Two of these hold a 146 g battery pack fore and aft inside a steel box, one on the front wall and one on the rear, in a robot that often tips over; 6,000 are needed a year. The walls' inner faces are 73.6 mm apart, the pack is 58.6 mm deep, 68 mm long and centred between them, and the clear height is 20 mm. Measured from the middle of a wall at half that height, the front wall carries nuts 6.3 mm across and 1.5 mm proud at x ±18, 3.5 mm up, and the rear wall has the same nuts at x ±36; two 1.8 mm battery wires leave the pack's rear at x ±1.6, about 1.7 mm up, and must bend upward before they reach the wall. A fall throws the pack against the wall with about 15 N.

Each gap is (73.6 − 58.6)/2 = 7.5 mm. Firm foam 8 mm thick is squeezed by 0.5 mm, enough to hold the pack without forcing it in, and firm enough to stop 15 N well short of the wall.

I want one piece for both walls, so it has every notch that either needs. Three notches, 8 mm wide and 9 mm deep, open at the upper edge at x 0 and ±18. The outer two clear the front nuts by 0.85 mm, and the middle one gives the wires the pad's whole thickness to turn up in. At 64 mm long the pad ends just inside the rear nuts. At 17 mm high it leaves 1.5 mm to floor and lid.

It is cut from self-adhesive sheet on a steel-rule die, with 1 mm corners.

CAD program (CadQuery, mm):

```python
"""End pad. Firm foam on the tray's front or rear wall; z = 0 is its glued face."""

import cadquery as cq

BOX_SCREW_X = 18
END_PAD_SIZE, PAD_NOTCH = (64, 17, 8), (8, 9)  # before and behind the pack, each squeezed by 0.5; notched for the nuts and the wires
WALL_PAD_CORNER = 1
PAD_NOTCH_X = (-BOX_SCREW_X, 0, BOX_SCREW_X)

length, height, thickness = END_PAD_SIZE
pad = (
    cq.Workplane("XY")
    .rect(length, height)
    .extrude(thickness)
    .faces(">Z")
    .workplane(origin=(0, 0, thickness))
    .pushPoints([(x, (height - PAD_NOTCH[1]) / 2) for x in PAD_NOTCH_X])
    .rect(*PAD_NOTCH)
    .cutThruAll()
    .edges("|Z")
    .fillet(WALL_PAD_CORNER)
)

result = pad
```
